This is the rear half of a clamp meter's fixed jaw, which encloses a steel core that may be live at 600 V. Datum: x from the meter's centre line, y from its foot, z back from the joint between the halves.

- Core, free to float: limb x −23.6 to −17; tip y 199.5 to 205.7, ending at x 0.75; leg y 135.2 to 140, leaving toward +x; half-thickness 5.25. A liner covers it to z 6.05, y 153 to 192.
- Front half: a tongue 0.6 thick and high, 1.0 inside the common outline; a wall x −26.4 to −25.4, y 153.5 to 167.5, to z 4.2.
- Case: pin ø4 at (−17.1, 123.5); ceiling z 8.2; hole ø3.1 at (−21, 153), to z 9.4.
- Coil: x over −16.7, y 129 to 146.2.
- Moving tip: starts at x 0.25; recess to x 1.75, y 197.8 to 207.1, z 6.65.
- Show the conductor's centre, y 169.3.
- Closing force at the tip: 2.3 N.
- 100,000 a year.

The half must insulate, weld and follow a curve, so it is moulded in flame-retardant ABS with 1.6 mm walls. Inside the case it is 8 mm deep, 0.2 under the ceiling. Above y 159.5 it deepens to 10.

A step along the wall's inner edge takes the front half's tongue. On its floor stands a ridge 0.5 wide and 0.3 high, which melts in ultrasonic welding. The weld runs down the outer side almost to the pin, but the recess for the front half's wall cuts the ridge away for 14 mm, from y 153.4 to 167.6. Left dry, the recess would be an open seam to the core. So, just before the halves are closed, it gets a bead of gap-filling two-part acrylic adhesive along all 14 mm and up both ends, where it meets the weld. This seals the wall into the recess. The halves are welded while the bead is wet, because they sink by 0.17 mm as the ridge melts, and a set bond would tear.

The core's windows leave 0.25 mm round it, and two ribs stop 0.2 short of the liner, so the core can settle against its partner. At the tip a collar with 0.9 mm walls reaches x 1.25. It covers the joint of the cores and enters the moving tip by 1 mm.

A narrow tail passes the coil to a 7 mm hub on the pin. One pin would let the jaw turn, so a 3 mm dowel, 30 mm away, enters the case's hole. A raised bar marks the conductor's centre.

The part in FreeCAD (millimetres):

```python
"""Fixed jaw back."""

import math

import FreeCAD as App
import Part
from FreeCAD import Vector

FACE = 15
JAW_OUT, JAW_IN, JAW_H, BASE_H, STEP_Y = 27.4, 14.3, 10, 8, 159.5
ARCH_Y, ARCH = 166.3, [(54, 41), (18.5, 49)]  # radius and angle of the outer arcs
WINDOW_Y, WINDOW_TOP = 168, (3.4, 196.8)
TIP_GAP, JAW_EDGE, MARK_AT, MARK = 0.5, 1.5, (21.2, 169.3), (6, 0.8)
KNEE, CROOK_X, CROOK_Y = ((21.6, 133), (JAW_OUT, 146)), 17.1, 146.8  # where the jaw turns in, and steps round the coil
JAW_WALL, JAW_PLAY, CORE_PLAY, TIP_WALL = 1.6, 0.2, 0.25, 3
WELD_STEP, WELD_H, RIDGE, MELT = 0.95, 0.6, (0.5, 0.3), 0.13  # the halves' step, the foot and height of the ridge, and the play that it fills
COLLAR_T, COLLAR_X = 0.9, 1.25  # the fixed tip's collar enters the moving tip, and both core faces lie 0.5 behind plastic
ANCHOR = (-CROOK_X, 123.5)
PIN_D = 4
HUB_R = 3.5
DOWEL_AT = (-21, 153)
DOWEL = (3, 1.2)
CORE_OUT, CORE_IN, CORE_TOP, STACK = 3.8, 2.7, 2.4, 10.5  # depth under the jaw's outer side, inner side and crown
LEG_Y, LEG_H, HEEL_X, TIP_X = 137.6, 4.8, 16.7, 0.75
CORE_KNEE = (20.2, LEG_Y - LEG_H / 2), (JAW_OUT - CORE_OUT, 143.5)
LINER = 0.8
LINER_RIBS = (164, 184)
PAD, PAD_Y, PAD_WALL = (14, 8, 1.5), 160.5, 1

# centres of the outer arcs
SIDE_ANGLE = math.radians(ARCH[0][1])
SIDE_C = (ARCH[0][0] - JAW_OUT, ARCH_Y)
CROWN_C = (SIDE_C[0] - (ARCH[0][0] - ARCH[1][0]) * math.cos(SIDE_ANGLE),
           SIDE_C[1] + (ARCH[0][0] - ARCH[1][0]) * math.sin(SIDE_ANGLE))
CROWN_Y = CROWN_C[1] + ARCH[1][0]

# the window's arc and the round of its top corner
WINDOW_ROUND = 2.5
WINDOW_W, WINDOW_H = JAW_IN - WINDOW_TOP[0], WINDOW_TOP[1] - WINDOW_Y
WINDOW_R = (WINDOW_W ** 2 + WINDOW_H ** 2) / (2 * WINDOW_W)
WINDOW_C = (WINDOW_R - JAW_IN, WINDOW_Y)
WINDOW_ANGLE = math.asin((WINDOW_H - WINDOW_ROUND) / (WINDOW_R - WINDOW_ROUND))
ROUND_C = (WINDOW_C[0] - (WINDOW_R - WINDOW_ROUND) * math.cos(WINDOW_ANGLE), WINDOW_TOP[1] - WINDOW_ROUND)


# An outline is a function of the depth under it. It gives points (x, y), and
# between two points there may be an arc (centre x, centre y, angle).

def block(outline, z0, z1, taper=1, end=None):
    """The outline at z0, narrowing by its draft toward z1, and cut off at x = end."""
    lean = abs(z1 - z0) * math.tan(math.radians(taper))
    foot, head = outline(0), outline(lean)
    faces = []
    for i, item in enumerate(foot):
        if len(item) == 3:
            continue
        j = (i + 1) % len(foot)
        a, b = Vector(*item, z0), Vector(*head[i], z1)
        if len(foot[j]) == 3:
            x, y, angle = foot[j]
            faces.append(Part.makeLine(a, b).revolve(Vector(x, y, 0), Vector(0, 0, angle), abs(angle)))
        else:
            c, d = Vector(*foot[j], z0), Vector(*head[j], z1)
            faces.append(Part.Face(Part.makePolygon([a, c, d, b, a])))
    caps = []
    for z in (z0, z1):
        rim = [e for f in faces for e in f.Edges if abs(e.CenterOfMass.z - z) < 1e-5]
        caps.append(Part.Face(Part.Wire(rim)))
    solid = Part.makeSolid(Part.makeShell(faces + caps))
    if end is not None:
        corners = [Vector(end, 190, z0), Vector(end - lean, 190, z1), Vector(5, 190, z1), Vector(5, 190, z0)]
        solid = solid.cut(Part.Face(Part.makePolygon(corners + corners[:1])).extrude(Vector(0, 30, 0)))
    return solid


def rounded(solid, z, r):
    """The solid with its edges at the height z rounded."""
    return solid.makeFillet(r, [e for e in solid.Edges if abs(e.CenterOfMass.z - z) < 0.01])


def room(p, q, width, top=BASE_H - JAW_WALL, r=0.45, taper=1):
    """The space to the right of a drafted wall from p to q, rounded where the wall meets the top."""
    start, way = Vector(*p, 0), Vector(q[0] - p[0], q[1] - p[1], 0)
    across = Vector(way.y, -way.x, 0).normalize()
    lean = math.radians(taper)
    centre = (top - r) * math.tan(lean) + r / math.cos(lean)

    def at(s, z):
        return start + across * s + Vector(0, 0, z)

    def on_round(angle):
        return at(centre + r * math.cos(angle), top - r + r * math.sin(angle))

    a, b = on_round(math.pi - lean), at(centre, top)
    middle = on_round(0.75 * math.pi - lean / 2)
    section = Part.Wire([
        Part.makeLine(at(0, 0), a),
        Part.Arc(a, middle, b).toShape(),
        Part.makeLine(b, at(width, top)),
        Part.makeLine(at(width, top), at(width, 0)),
        Part.makeLine(at(width, 0), at(0, 0)),
    ])
    return Part.Face(section).extrude(way)


def area(x0, x1, y0, y1):
    return lambda d: [(x0 + d, y0 + d), (x1 - d, y0 + d), (x1 - d, y1 - d), (x0 + d, y1 - d)]


def back(chain):
    """The same points and arcs, walked the other way."""
    return [p if len(p) == 2 else (p[0], p[1], -p[2]) for p in reversed(chain)]


def arch(d, y, x=3, up=0):
    """The jaw's outer side from the height y over the crown to x, so far under the outline."""
    r = ARCH[0][0] - d
    top = CROWN_Y + up - d
    return [
        (d - JAW_OUT, y),
        (d - JAW_OUT, SIDE_C[1] + up),
        (SIDE_C[0], SIDE_C[1] + up, -ARCH[0][1]),
        (SIDE_C[0] - r * math.cos(SIDE_ANGLE), SIDE_C[1] + up + r * math.sin(SIDE_ANGLE)),
        (CROWN_C[0], CROWN_C[1] + up, -ARCH[1][1]),
        (CROWN_C[0], top),
        (x, top),
    ]


def window(d, y, x=3):
    """The jaw's inner side from the height y to x at the tip, so far under the outline."""
    r = WINDOW_R + d
    angle = math.degrees(WINDOW_ANGLE)
    return [
        (-JAW_IN - d, y),
        (-JAW_IN - d, WINDOW_Y),
        (*WINDOW_C, -angle),
        (WINDOW_C[0] - r * math.cos(WINDOW_ANGLE), WINDOW_C[1] + r * math.sin(WINDOW_ANGLE)),
        (*ROUND_C, angle - 90),
        (ROUND_C[0], WINDOW_TOP[1] + d),
        (x, WINDOW_TOP[1] + d),
    ]


def flank(d, y):
    """The whole outer side, from the height y on the tail."""
    bend = math.atan2(KNEE[1][0] - KNEE[0][0], KNEE[1][1] - KNEE[0][1])
    shift = d * math.tan(bend / 2)
    return [(d - KNEE[0][0], y), (d - KNEE[0][0], KNEE[0][1] + shift)] + arch(d, KNEE[1][1] + shift)


def upper(d):
    """The jaw from below its step to the tip."""
    return window(d, STEP_Y - 5) + back(arch(d, STEP_Y - 5))


def lower(d):
    """The jaw from the tail to above its step."""
    y0, y1 = ANCHOR[1] + 1, STEP_Y + 5
    return flank(d, y0)[:3] + [
        (d - JAW_OUT, y1),
        (-JAW_IN - d, y1),
        (-JAW_IN - d, CROOK_Y + d),
        (-CROOK_X - d, CROOK_Y + d),
        (-CROOK_X - d, y0),
    ]


def eye(d):
    """The tail's round end, which runs on into the tail."""
    r = KNEE[0][0] - CROOK_X - d
    x, y = ANCHOR
    return [
        (x - r, y + 6.5),
        (x - r, y),
        (x, y, 300),
        (x - r / 2, y + r * math.sin(math.radians(60))),
        (x - r / 2, y + 6.5),
    ]


def lower_hollow():
    """The hollow of the tail and the jaw below its step."""
    y0, y1 = ANCHOR[1] + 1, STEP_Y + JAW_WALL
    tail_out, tail_in = JAW_WALL - KNEE[0][0], -CROOK_X - JAW_WALL
    side_out, side_in = JAW_WALL - JAW_OUT, -JAW_IN - JAW_WALL
    crook = CROOK_Y + JAW_WALL
    middle = (tail_out + tail_in) / 2
    (ax, ay), (bx, by) = flank(JAW_WALL, y0)[1:3]
    dx, dy = bx - ax, by - ay

    tail = room((tail_out, y0), (tail_out, 155), 10).common(room((tail_in, 160), (tail_in, 120), 10))
    slant = room((ax - dx / 2, ay - dy / 2), (bx + 2 * dx, by + 2 * dy), 30)
    outside = slant.common(room((side_out, 125), (side_out, y1), middle - side_out))
    inside = room((-10, crook), (-22, crook), y1 - crook).common(room((side_in, 170), (side_in, 140), 20))
    return tail.fuse([outside, inside]).removeSplitter()


def core(d):
    """The fixed core carries the straight leg; it is drawn 1 mm long at tip and heel, so that its window opens through the collar."""
    (x0, y0), (x1, y1) = CORE_KNEE
    bend = math.atan2(x1 - x0, y1 - y0)
    tip, heel, leg_top = TIP_X + 1 - d, HEEL_X + 1 - d, LEG_Y + LEG_H / 2 - d
    outside = arch(CORE_OUT + d, y1 + d * math.tan(bend / 2), tip, CORE_OUT - CORE_TOP)
    return window(CORE_IN + d, leg_top, tip) + back(outside) + [
        (-x0 + d * math.tan(math.pi / 4 - bend / 2), y0 + d),
        (heel, y0 + d),
        (heel, leg_top),
    ]


def seam(a, b, play, z0, z1, taper=1):
    """Strips between two depths under the outline, along the outer side and the window."""
    end = play - TIP_WALL - 0.5
    y0, y1 = ANCHOR[1] + HUB_R - play, CROOK_Y + 2 - play
    return [
        block(lambda d: flank(a + d, y0 + d) + back(flank(b - d, y0 + d)), z0, z1, taper, end),
        block(lambda d: window(a + d, y1 + d) + back(window(b - d, y1 + d)), z0, z1, taper, end),
    ]


def cone(r, z0, z1, taper):
    """A round block at the anchor, with the radius r at z0."""
    r1 = r - abs(z1 - z0) * math.tan(math.radians(taper))
    if z1 < z0:
        return Part.makeCone(r1, r, z0 - z1, Vector(*ANCHOR, z1))
    return Part.makeCone(r, r1, z1 - z0, Vector(*ANCHOR, z0))


low = Part.makeBox(100, STEP_Y, FACE + 1, Vector(-50, 0, -1))
base = block(lower, 0, BASE_H).fuse(block(eye, 0, BASE_H)).removeSplitter()
base = rounded(base, BASE_H, JAW_EDGE).common(low)
head = rounded(block(upper, 0, JAW_H, end=-TIP_GAP / 2), JAW_H, JAW_EDGE).cut(low)
jaw = base.fuse(head).removeSplitter()

# the conductor's centre
mark = Part.makeBox(MARK[0], MARK[1], 0.3, Vector(-MARK_AT[0] - MARK[0] / 2, MARK_AT[1] - MARK[1] / 2, JAW_H))
mark = mark.makeFillet(0.35, [e for e in mark.Edges if e.BoundBox.ZLength > 0.1])

by = CORE_PLAY + COLLAR_T
collar = block(area(-1, COLLAR_X, WINDOW_TOP[1] + CORE_IN - by, CROWN_Y - CORE_TOP + by), 0, STACK / 2 + by, 0.7)
dowel = rounded(Part.makeCylinder(DOWEL[0] / 2, DOWEL[1], Vector(*DOWEL_AT, BASE_H)), BASE_H + DOWEL[1], 0.3)
jaw = jaw.fuse([mark, collar, dowel])

# the hollow
jaw = jaw.cut(lower_hollow())
hollow = block(lambda d: upper(JAW_WALL + d), 0, JAW_H - JAW_WALL, end=-TIP_WALL)
hollow = rounded(hollow, JAW_H - JAW_WALL, JAW_WALL / 2)
jaw = jaw.cut(hollow.cut(low.translated(Vector(0, JAW_WALL, 0))))

# ribs and hub; the ribs end within the walls
ribs = [block(area(x, x + 11.1, y - 0.6, y + 0.6), JAW_H - JAW_WALL, STACK / 2 + LINER + JAW_PLAY, 0.5)
        for x, y in zip((-26.4, -23.4), LINER_RIBS)]
jaw = jaw.fuse(ribs + [cone(HUB_R, BASE_H - JAW_WALL, 0, 1)])
jaw = jaw.cut(cone((PIN_D + 0.2) / 2, 0, BASE_H, 0.6))
jaw = jaw.cut(block(lambda d: core(d - CORE_PLAY), 0, STACK / 2 + JAW_PLAY, 0.7))  # windows in which the core floats

# the weld's step and ridge
jaw = jaw.cut(seam(WELD_STEP, JAW_WALL + 0.2, 0.2, 0, WELD_H + MELT))
jaw = jaw.fuse(seam(JAW_WALL - RIDGE[0], JAW_WALL, 0, WELD_H + MELT, WELD_H + MELT - RIDGE[1], 35))

# the recess for the front half's wall cuts the ridge, so adhesive seals it
pad_x = -(JAW_OUT - WELD_STEP - 0.08 - PAD_WALL / 2)
pad_w, pad_l = PAD_WALL / 2 + 0.06, PAD[0] / 2 + 0.06
jaw = jaw.cut(block(area(pad_x - pad_w, pad_x + pad_w, PAD_Y - pad_l, PAD_Y + pad_l), 0, PAD[1] / 2 + 0.4, 0.5))

result = jaw.removeSplitter()
Part.show(result)
```
